Twelve keys and sixteen lamps on a rack console's steel deck need one wipeable skin that shows where to press and lets the lamps shine through. From the panel's centre on the deck's top face, the key switches work through 12 mm holes at x=72, 87, 102, 117, 132 and 152, y=±7; the lamps sit under 4 mm holes from x=-149 to -37, 16 apart, also at y=±7.

A keyboard opening begins 43 mm in front of the centre and a hinge housing 51 mm behind it, while the deck is free to x=±200. The closed lid passes 7 mm above. Fingers press the keys daily in a dry, slightly dusty room, and a neighbouring key must not give when one is pressed. Yearly need: 3,000.

A thin film stuck to the deck closes all 28 holes at once, and the steel between them supports it, so only the pressed key gives. I take 0.254 mm polycarbonate, which can be formed hot, stays tough at a flexing key and lets light through.

The sheet is 344 x 48 mm. It covers every hole with adhesive land around it and stays 19 mm clear of the keyboard opening.

Each key is a shallow dome 0.8 mm high, 10.4 mm across at its foot and 8 mm on top. In a 12 mm hole that leaves a 0.8 mm ring of flat film to bend. The domes can be felt without looking and stay far below the lid.

One raised window, 140 x 32 mm and 0.4 mm high, spans all the lamps and sets them apart from the keys. The film is dark but translucent, so unlit lamps disappear. Shallow forms like these need only a simple embossing tool and a trim.

The part in OpenSCAD (millimetres):

```openscad
// Port key film.

$fn = 96;

FILM = 0.254;
PORT_PANEL = [344, 48];
PORT_KEYS = [for (y = [7, -7]) for (x = [each [for (i = [0:4]) 72 + 15 * i], 152]) [x, y]];
LAMP_WINDOW = [140, 32];
LAMP_X = -93;
eps = 0.01;

// A rounded rectangle that narrows from z0 to z1, with a straight root of eps below z0.
module drafted(size, r, z0, z1, taper, at = [0, 0]) {
    h = z1 - z0;
    translate([at[0], at[1], z0])
        hull()
            for (x = [-1, 1], y = [-1, 1])
                translate([x * (size[0] / 2 - r), y * (size[1] / 2 - r), 0]) {
                    cylinder(h = h, r1 = r, r2 = r - h * tan(taper));
                    translate([0, 0, -eps])
                        cylinder(h = eps, r = r);
                }
}

// A key's dome, with a straight root of eps below its base.
module dome(r1, r2, h) {
    rotate_extrude()
        polygon([[0, -eps], [r1, -eps], [r1, 0], [r2, h], [0, h]]);
}

// The domes of the keys and the raised lamp window, grown by so much.
module embossing(keys, grow) {
    for (key = keys)
        translate([key[0], key[1], grow])
            dome(5.2 + grow / 3, 4 + grow / 3, 0.8);
    drafted(
        [LAMP_WINDOW[0] + grow / 2, LAMP_WINDOW[1] + grow / 2],
        3, grow, grow + 0.4, 65, [LAMP_X, 0]
    );
}

size = PORT_PANEL;
keys = PORT_KEYS;

module film() {
    difference() {
        union() {
            translate([-size[0] / 2, -size[1] / 2, 0])
                cube([size[0], size[1], FILM]);
            embossing(keys, FILM);
        }
        embossing(keys, 0);
    }
}

film();
```
